A servo measures its output angle with a potentiometer. A small link must turn the potentiometer's shaft with the output gear, with no play between them.

- Output gear, steel: round pocket 3.6 mm across with one flat, 1.6 mm from the axis; 0.8 mm of depth is free for the link. The link stays fixed in it.
- Potentiometer shaft, hardened steel: 1.79 mm across, one flat 0.7 mm from the axis, facing the same way as the pocket's. It enters from the pocket's open side at assembly.
- A steel socket above the pocket centres the shaft, so the link must not.
- When a horn is pressed on, the gear sinks 0.1 mm along the shaft. The sensor may feel no more than about 10 N of that.
- Torque: only the sensor's friction.
- 30,000 a year.

Zero play and easy sliding pull against each other. A full press on the shaft would push the sensor down with the gear, and a plain clearance hole would rattle. I let only two small ribs touch.

The hole clears the shaft by 0.08 mm all round, so the steel socket alone centres it. On the flat, two ribs of 0.15 mm radius stand 0.8 mm apart and overlap the shaft by 0.06 mm. They crush to fit each shaft and turn it without play. Their narrow contact lets the shaft slide; the 10 N limit is to be tested.

Acetal suits this: it slides well on steel and moulds cleanly at this size. The outside is 3.66 mm for a press in the 3.6 mm pocket, with a flat at 1.6 mm, so it goes in at one angle only. It fills the 0.8 mm depth. The leading edge is chamfered for the press, and a cone 0.3 mm deep at the open side guides the shaft onto the ribs.

The part in build123d (millimetres):

```python
"""Drive insert. Pressed into the gear, against the pocket's flat. Only two small ribs touch the shaft's flat: they crush on it, turn it without play, and slide along it under about 10 N."""

from build123d import *

LEAD_IN = 0.3
SHAFT_BORE = 1.8
RUN_PLAY = 0.01
BREAK = 0.1
INSERT_D, INSERT_FLAT, INSERT_L, INSERT_GRIP, INSERT_PLAY = 3.6, 1.6, 0.8, 0.06, 0.08  # grip on the diameter, play a side
DRIVE_RIB_D, DRIVE_RIB_PITCH, DRIVE_RIB_CRUSH = 0.3, 0.8, 0.06
POT_SHAFT_D = SHAFT_BORE - RUN_PLAY
POT_FLAT = 0.7
ON_BASE = (Align.CENTER, Align.CENTER, Align.MIN)


def flatted(diameter, flat, z=0.0, grow=0.0):
    """A round with one flat, toward +x: it fits one way only."""
    with BuildSketch(Plane.XY.offset(z)) as section:
        Circle(diameter / 2 + grow)
        with Locations((flat + grow, 0)):
            Rectangle(diameter, diameter, align=(Align.MIN, Align.CENTER), mode=Mode.SUBTRACT)
    return section.sketch


with BuildPart() as insert:
    extrude(flatted(INSERT_D + INSERT_GRIP, INSERT_FLAT), INSERT_L)
    chamfer(insert.edges().group_by(Axis.Z)[-1], 2 * BREAK)
    extrude(flatted(POT_SHAFT_D, POT_FLAT, grow=INSERT_PLAY), INSERT_L, mode=Mode.SUBTRACT)
    with Locations((POT_FLAT - DRIVE_RIB_CRUSH + DRIVE_RIB_D / 2, 0)), GridLocations(0, DRIVE_RIB_PITCH, 1, 2):
        Cylinder(DRIVE_RIB_D / 2, INSERT_L, align=ON_BASE)
    Cone(POT_SHAFT_D / 2 + BREAK, POT_FLAT, LEAD_IN, align=ON_BASE, mode=Mode.SUBTRACT)

result = insert.part
```
